A linesman has to see at a glance that a sealed outdoor transformer is full, without opening anything. A red flag, lifted by a float, shows it. We need the window over that flag, 400 a year.

The window screws into a brass body with an M36 x 1.5 socket, 18 mm deep, whose thread ends 15 mm down. Heights are from the body's top face. A 43 mm recess in that face holds a rubber ring, 36 x 42 x 3 mm, which must be squeezed to 2.4 mm against a hard stop; the face outside the recess is 46 mm over its spanner flats.

The flag is 26 mm across and rises through the socket. With the unit full its red body stands from 22 to 34 mm. Least and most oil are to be marked at 14 and 38 mm. The window is filled with mineral oil at up to 100 °C and 30 kPa, and stands in air from -25 to +40 °C.

Polysulfone is clear and bears oil at 100 °C. But sunlight yellows it and makes it brittle, so a bare dome would come to hide its flag, and could crack and spill its oil. The gauge's designer is therefore asked to add a cap of clear, UV-absorbing acrylic, 54 mm in the bore, 60 mm high inside and 3 mm thick, which stands on the dome's roof, reaches 4 mm below the flange's seat and is held to the flange's edge by three dabs of neutral silicone. It goes on after the unit has been topped up on site, since the dome is eased for that, and the edge is first wiped free of oil. At 400 a year a mould would not pay, so the dome is turned from rod and polished.

The bore is 28 mm, which gives the flag 1 mm all round, and it runs down through the spigot because the flag passes there. Outside, the dome is 34 mm across and 56 mm high, with a 4 mm roof. Pressure hardly matters: at the marks, where the wall is thinnest, 0.03 x 14 / 2.7 gives 0.16 MPa.

Two grooves, 0.8 mm wide and 0.3 mm deep, run right round at 14 and 38 mm, so the level reads from any side. A full unit shows the flag between them.

The flange, 50 mm across and 4 mm thick, covers the seal's recess and closes hard on the rim outside it. The 15 mm spigot has a relief groove under the flange, so the thread can't bind before the flange seats. Small radii at the dome's foot and inside its roof avoid sharp notches in the plastic. The spigot bears the thread's pull at the relief groove, where a sharp corner could start a crack, so both the groove's corners have a 0.8 mm radius.

The part in CadQuery (millimetres):

```python
"""Gauge dome."""

import cadquery as cq

RELIEF_W = 3
RELIEF_UNDER = 2.3
RELIEF_R = 0.8  # of the groove's corners, which bear the thread's pull
LEAD_IN = 1
PORT_THREAD = 36
DOME_D, DOME_BORE, DOME_H, DOME_R = 34, 28, 56, 6
DOME_FLANGE_D, DOME_FLANGE_T = 50, 4
DOME_SPIGOT, DOME_ROOF = 15, 4
DOME_MARKS, MARK_W = (14, 38), 0.8  # least and most oil
TICK_DEPTH = 0.3

dome = (
    cq.Workplane("XY", origin=(0, 0, -DOME_SPIGOT))
    .circle(PORT_THREAD / 2)
    .extrude(DOME_SPIGOT - RELIEF_W)
    .faces(">Z")
    .workplane()
    .circle((PORT_THREAD - RELIEF_UNDER) / 2)
    .extrude(RELIEF_W)
    .faces(">Z")
    .workplane()
    .circle(DOME_FLANGE_D / 2)
    .extrude(DOME_FLANGE_T)
    .faces(">Z")
    .workplane()
    .circle(DOME_D / 2)
    .extrude(DOME_H - DOME_FLANGE_T)
)
dome = dome.edges(cq.selectors.RadiusNthSelector(0)).fillet(RELIEF_R)
dome = dome.faces("|Z").faces(">Z[-2]").edges(cq.selectors.RadiusNthSelector(0)).fillet(1)
dome = dome.faces(">Z").edges().fillet(DOME_R)
dome = dome.faces("<Z").edges().chamfer(LEAD_IN)

bore = (
    cq.Workplane("XY", origin=(0, 0, -DOME_SPIGOT))
    .circle(DOME_BORE / 2)
    .extrude(DOME_SPIGOT + DOME_H - DOME_ROOF)
    .faces(">Z")
    .edges()
    .fillet(1)
)

# the marks for least and most oil
marks = (
    cq.Workplane("XZ")
    .pushPoints([(DOME_D / 2, z) for z in DOME_MARKS])
    .rect(2 * TICK_DEPTH, MARK_W)
    .revolve(360, (0, 0, 0), (0, 1, 0))
)

result = dome.cut(bore).cut(marks)
```
